On each wing of a drone, a pushrod under the surface moves a foam aileron, and this lever connects the two. The hinge line is the datum. The aileron's flat underside lies 6.9 mm below it, and has a slot for the lever's foot, 2.3 mm wide and 4 mm deep, from 3.85 to 22.15 mm aft. The servo's arm has a radius of 18 mm and its shaft is 55 mm ahead; the aileron should follow it one to one, 22° up and 28° down. The rod ends in a fork with a slot of 2.3 mm and a 2 mm pin. A stalled servo pushes with 0.45 N m, or 25 N at the rod. We make 1,200 a year.

For one-to-one motion the eye must be 18 mm from the hinge line, and directly below it. The lever therefore slants forward from its foot, which has to sit behind the hinge.

I cut it from 2 mm 6061 aluminium by laser, then tumble and anodise it. That thickness leaves 0.3 mm in the fork. The eye is drilled and reamed to 2.03 mm, because a laser-cut hole would be too rough for a pivot. Its 0.03 mm of play is worth 0.1° at the aileron. About 3 mm of metal surrounds it.

The foot is 18 mm long and enters the aileron by 4 mm. The 25 N acts 11 mm below the underside, which makes 280 N mm. At the foot, 18 x 2 mm of metal sees under 3 MPa. The length is there for the glue and the foam.

The part in build123d (millimetres):

```python
"""Horn. Flat; the hinge line passes through its origin, x is aft and y is up."""

import math
from build123d import *

CHORD = 260
FOIL = [(200, 150, 22), (1, 4.5, 118), (1, 30, 22), (1, 150, 16), (1, 400, 13.1)]
BACK_SLOPE = sum(angle for _, _, angle in FOIL) - 180
HINGE_Y = 205
ARM_L = 18
EYE_D = 2.03
HORN_T, HORN_FOOT = 2, (4, 22, 4)  # the foot: from and to behind the hinge, depth
X = Vector(1, 0, 0)
CUT = Mode.SUBTRACT


def foil_edges(inset):
    """The wing's section from the lower trailing edge round the nose to where its straight back begins."""
    point, heading, edges = Vector(0, CHORD, 0), 180, []
    inward = lambda angle: Vector(0, math.sin(math.radians(angle)), -math.cos(math.radians(angle)))
    for flat, radius, angle in FOIL:
        end = point + X.cross(inward(heading)) * flat
        centre = end + inward(heading) * radius
        edges.append(Edge.make_line(point + inward(heading) * inset, end + inward(heading) * inset))
        edges.append(Edge.make_three_point_arc(*[centre - inward(heading - angle * k / 2) * (radius - inset) for k in range(3)]))
        heading -= angle
        point = centre - inward(heading) * radius
    return edges


def back_z(y, inset=0):
    """Height of the wing's straight back at y."""
    start = foil_edges(inset)[-1] @ 1
    return start.Z - (y - start.Y) * math.tan(math.radians(BACK_SLOPE))


AILERON_R = back_z(HINGE_Y) / (1 + 1 / math.cos(math.radians(BACK_SLOPE)))

with BuildPart() as horn:
    with BuildSketch() as plan:
        top = HORN_FOOT[2] - AILERON_R
        Polygon((HORN_FOOT[0], top), (HORN_FOOT[0], -AILERON_R - 1), (-6, -ARM_L - 0.5), (0, -ARM_L - 5.5),
                (HORN_FOOT[1], -AILERON_R - 1), (HORN_FOOT[1], top), align=None)
        fillet([v for v in plan.vertices() if v.Y < -ARM_L], 3)
        with Locations((0, -ARM_L)):
            Circle(EYE_D / 2, mode=CUT)
    extrude(amount=HORN_T)

result = horn.part
```
